The toy runs on one AA cell (14.5 mm at most, 49.2 to 50.5 mm long), which lies lengthwise on top of its body. Design the tray that holds it. Children change the cell with their fingers.

Two posts, 5.4 mm across, carry the tray. Measure from the cell's axis, midway between them. The posts' tops are 8.5 mm below the axis, 15.5 mm to the front and rear, and each takes a 2 mm countersunk screw with a 3.8 mm head. The screws must stay clear of the cell.

A contact plate lies on each end wall, 10 mm wide, with a 2.6 mm tab that goes out through the wall at axis height. The front one is 0.25 mm thick and its top leans forward at 25 degrees. The rear one is a spring: it needs 4.2 mm behind the longest cell and is spoilt if a fall squeezes it below 3.8 mm. A closed strap, 2.4 mm wide, slides on from the front over tray and cell.

30,000 a year.

The longest cell plus both contacts needs 0.25 + 50.5 + 4.2 mm, so the bay is 55 mm long in a 60 mm tray. Two shoulders beside the spring stop the cell 50.9 mm from the front contact. That leaves the spring 3.85 mm in a fall, just above its limit.

The tray is an ABS moulding with an octagonal outside, 17 mm across, which gives the strap a shape to grip. Small wedges on the side walls stop the strap. The side walls end 4 mm above the axis, so the cell stands proud, and a 20 mm scallop in each side wall lets fingers get under it.

The screws go through the floor, with their heads countersunk below the cell. A slit of 1.8 x 2.8 mm in each end wall passes a tab; slides in the mould form these, since they lie across its opening. A 25 degree ramp in the front wall makes room for the leaning contact.

CAD program (CadQuery, mm):

```python
"""Cell holder."""

from math import radians, tan
import cadquery as cq

LEFT, RIGHT = -1, 1
SIDES = (LEFT, RIGHT)
DRAFT = 1
SEAT_DRAFT = 0.6
FLOAT = 0.2  # clearance
CLEAR_2 = 2.2
CELL_D = 14.3
HOLDER_LONG = 60
HOLDER_HALF = 8.5
HOLDER_FLAT = 4
HOLDER_TOP = 7.4
BAY_FRONT, BAY_REAR, BAY_HALF, HOLDER_SCREW_X = -27, 28, 7.45, 15.5
COUNTERSUNK_D = 3.8  # heads of the screws under the cell
SCALLOP_WIDE, SCALLOP_DEEP = 20, 6.5
END_SLOT_Y, END_SLOT = 6.2, (1.2, 6.6, 1)
STRAP_STOP_X = 18.4
STRAP_STOP = (1.4, 0.5, 4.5)
CELL_ROOM = 50.9  # from the plus contact to two shoulders, which stop the cell in a fall before it overbends its spring
STRIP = 0.25
TAB_SLIT = (1.8, 2.8)
CONTACT_HALF = 5
CONTACT_LOW = -5
LIP_ROOT = 4.2
LIP_SLOPE = 25


def slope(high, angle=DRAFT):
    return abs(high) * tan(radians(angle))


def pad(x0, x1, y0, y1, z0, z1, taper=DRAFT):
    """A rib, block or pocket, to size at z0 and narrowing toward z1."""
    root = cq.Plane(
        origin=((x0 + x1) / 2, (y0 + y1) / 2, z0),
        xDir=(1, 0, 0),
        normal=(0, 0, 1 if z1 > z0 else -1),
    )
    return cq.Workplane(root).rect(abs(x1 - x0), abs(y1 - y0)).extrude(abs(z1 - z0), taper=taper)


def both_sides(side):
    """Half a section's corners, completed by their mirror image."""
    return [*side, *((-y, z) for y, z in reversed(side))]


BAY_LEAN = slope(2 * HOLDER_HALF - CONTACT_LOW, SEAT_DRAFT)
CELL_X = BAY_FRONT + STRIP


def holder_section():
    """The octagon, widest at the top of the side walls."""
    side = [
        (HOLDER_FLAT, -HOLDER_HALF),
        (HOLDER_HALF - slope(2 * HOLDER_FLAT), -HOLDER_FLAT),
        (HOLDER_HALF, HOLDER_FLAT),
        (HOLDER_FLAT + 0.6, HOLDER_TOP),
    ]
    return cq.Workplane("YZ").polyline(both_sides(side)).close()


def cell_bay():
    """The room for the cell, with the finger scallops in both walls."""
    low, high = -CELL_D / 2, 2 * HOLDER_HALF
    side = [(HOLDER_FLAT - 0.5, low), (BAY_HALF, 0.5 - HOLDER_FLAT), (BAY_HALF + slope(high, SEAT_DRAFT), high)]
    bay = pad(BAY_FRONT - BAY_LEAN, BAY_REAR + BAY_LEAN, -high, high, high, low, taper=SEAT_DRAFT)
    bay = bay.intersect(cq.Workplane("YZ").polyline(both_sides(side)).close().extrude(HOLDER_LONG, both=True))
    scallops = (
        cq.Workplane("XZ")
        .moveTo(-SCALLOP_WIDE / 2, HOLDER_FLAT)
        .threePointArc((0, HOLDER_FLAT - SCALLOP_DEEP), (SCALLOP_WIDE / 2, HOLDER_FLAT))
        .lineTo(SCALLOP_WIDE / 2, high)
        .lineTo(-SCALLOP_WIDE / 2, high)
        .close()
        .extrude(HOLDER_HALF + 2, both=True)
    )
    bay = bay.union(scallops)
    # ramp behind the plus contact's lip
    foot, top = LIP_ROOT - FLOAT / 2, HOLDER_TOP + 1
    ramp = [(BAY_FRONT, foot), (BAY_FRONT - slope(top - foot, LIP_SLOPE), top), (BAY_FRONT, top)]
    bay = bay.union(cq.Workplane("XZ").polyline(ramp).close().extrude(HOLDER_HALF, both=True))
    # shoulders on each side of the spring
    for way in SIDES:
        shoulder = pad(CELL_X + CELL_ROOM, HOLDER_LONG / 2, way * (CONTACT_HALF + FLOAT), way * HOLDER_HALF, CONTACT_LOW - 1, HOLDER_FLAT - 1,
                       taper=SEAT_DRAFT)
        bay = bay.cut(shoulder)
    return bay


def end_cores(way):
    """What is cored into an end wall: the terminal's slit and two shallow slots."""
    wall = HOLDER_LONG / 2 - (BAY_REAR if way > 0 else -BAY_FRONT)
    end = cq.Plane(origin=(way * HOLDER_LONG / 2, 0, 0), xDir=(0, 1, 0), normal=(-way, 0, 0))
    slit = cq.Workplane(end).rect(*TAB_SLIT).extrude(wall + FLOAT)
    slots = (
        cq.Workplane(end)
        .pushPoints([(side * END_SLOT_Y, 0) for side in SIDES])
        .slot2D(END_SLOT[1], END_SLOT[0], 90)
        .extrude(END_SLOT[2])
    )
    return slit.union(slots)


def make_cell_holder():
    screws = [(side * HOLDER_SCREW_X, 0) for side in SIDES]
    stop_wide, stop_out, stop_long = STRAP_STOP
    holder = holder_section().extrude(HOLDER_LONG / 2, both=True)
    holder = holder.cut(
        pad(BAY_FRONT - BAY_LEAN, BAY_REAR + BAY_LEAN, -2 * HOLDER_HALF, 2 * HOLDER_HALF, 2 * HOLDER_HALF, HOLDER_FLAT, taper=SEAT_DRAFT)
    )
    # wedge-shaped stops for the strap
    for way in SIDES:
        for side in SIDES:
            x, y = way * (STRAP_STOP_X - stop_wide / 2), side * (HOLDER_HALF - 0.5)
            stop = (
                cq.Workplane("XY", origin=(x, y, HOLDER_FLAT - stop_long))
                .rect(0.6 * stop_wide, 1)
                .workplane(offset=stop_long)
                .rect(stop_wide, 2 * stop_out + 1)
                .loft()
            )
            holder = holder.union(stop)
    holder = holder.cut(cell_bay())
    for way in SIDES:
        holder = holder.cut(end_cores(way))
    return (
        holder.copyWorkplane(cq.Workplane("XY", origin=(0, 0, -CELL_D / 2)))
        .pushPoints(screws)
        .cskHole(CLEAR_2, COUNTERSUNK_D + FLOAT, 90)
    )


result = make_cell_holder()
```
